A robot's wrist is kept level by a long link that runs beside the forearm. Design the link's middle.

- Datum: the axis of the first pivot. The second is 1,350 mm away, to be held within 0.1 mm in the finished link.
- At each pivot sits an aluminium bearing eye, 60 mm wide and 90 mm high. Its body ends 70 mm from the pivot's axis.
- From there a plug of the eye reaches 50 mm further in. It is cut to suit this piece.
- Load: 4.1 kN push or pull, when a 100 kg load is braked at 1 g.
- Stretch tilts the load: keep it under 0.1 mm.
- The link moves with the arm, so its mass counts.
- Hose water and dust; 400 a year.

Stretch and mass decide this piece, not strength. It is a 6063-T6 box extrusion, 60 × 90 × 3 mm, flush with the eyes, sawn just under 1,350 − 2 × 70 = 1,210 mm and painted.

- **Stretch:** the section is 864 mm², so 4.1 kN lengthens it by 4,100 × 1,210 / (70,000 × 864) = 0.08 mm.
- **Stress:** about 5 MPa. Euler's formula gives a buckling load of some 196 kN over 1,350 mm, but that is 227 MPa, and the alloy yields at about 170. So the tube gives way somewhere below 864 × 170 = 147 kN, still far above 4.1 kN.
- **Mass:** 2.8 kg.
- **Joints:** the eyes' plugs are bonded inside. A jig sets the pivots' distance while the glue cures. That makes up for a short saw cut but not for a long one, as the eyes' bodies would meet the tube's ends: saw it 0.3 to 1 mm under the 1,210 mm drawn, and let glue fill the gaps.
- **Cross pins:** once the glue has cured, two 8 mm holes at each end are reamed through both side walls and the plug together, so that they line up, 25 mm from the end and 20 mm above and below the middle. If the glue fails, the pins alone press on the walls with 4,100 / (4 × 8 × 3) = 43 MPa.

The model, in OpenSCAD:

```openscad
// Top link tube. x runs along it from its sawn end, which lies 70 mm from the first pivot's axis; y is across it and z up, both from its middle.

$fn = 96;
eps = 0.5;

FORE_L = 1350;
TOP_W = 60;
TOP_H = 90;
TOP_WALL = 3;
TOP_EYE_L = 70;
TOP_PLUG_L = 50;
// the eyes are bonded in a length jig, and two cross pins lock each
TOP_PIN_D = 8;
TOP_PIN_Z = [-20, 20];

TOP_TUBE_L = FORE_L - 2 * TOP_EYE_L;

module rounded_rectangle(w, h, r) {
    offset(r = r)
        square([w - 2 * r, h - 2 * r], center = true);
}

module link() {
    rotate([90, 0, 90])
        linear_extrude(height = TOP_TUBE_L)
            difference() {
                rounded_rectangle(TOP_W, TOP_H, TOP_WALL + 1);
                rounded_rectangle(TOP_W - 2 * TOP_WALL, TOP_H - 2 * TOP_WALL, 1);
            }
}

module cross_holes(spots) {
    for (x = spots, z = TOP_PIN_Z)
        translate([x, 0, z])
            rotate([90, 0, 0])
                cylinder(d = TOP_PIN_D, h = TOP_W + 2 * eps, center = true);
}

difference() {
    link();
    cross_holes([TOP_PLUG_L / 2, TOP_TUBE_L - TOP_PLUG_L / 2]);
}
```
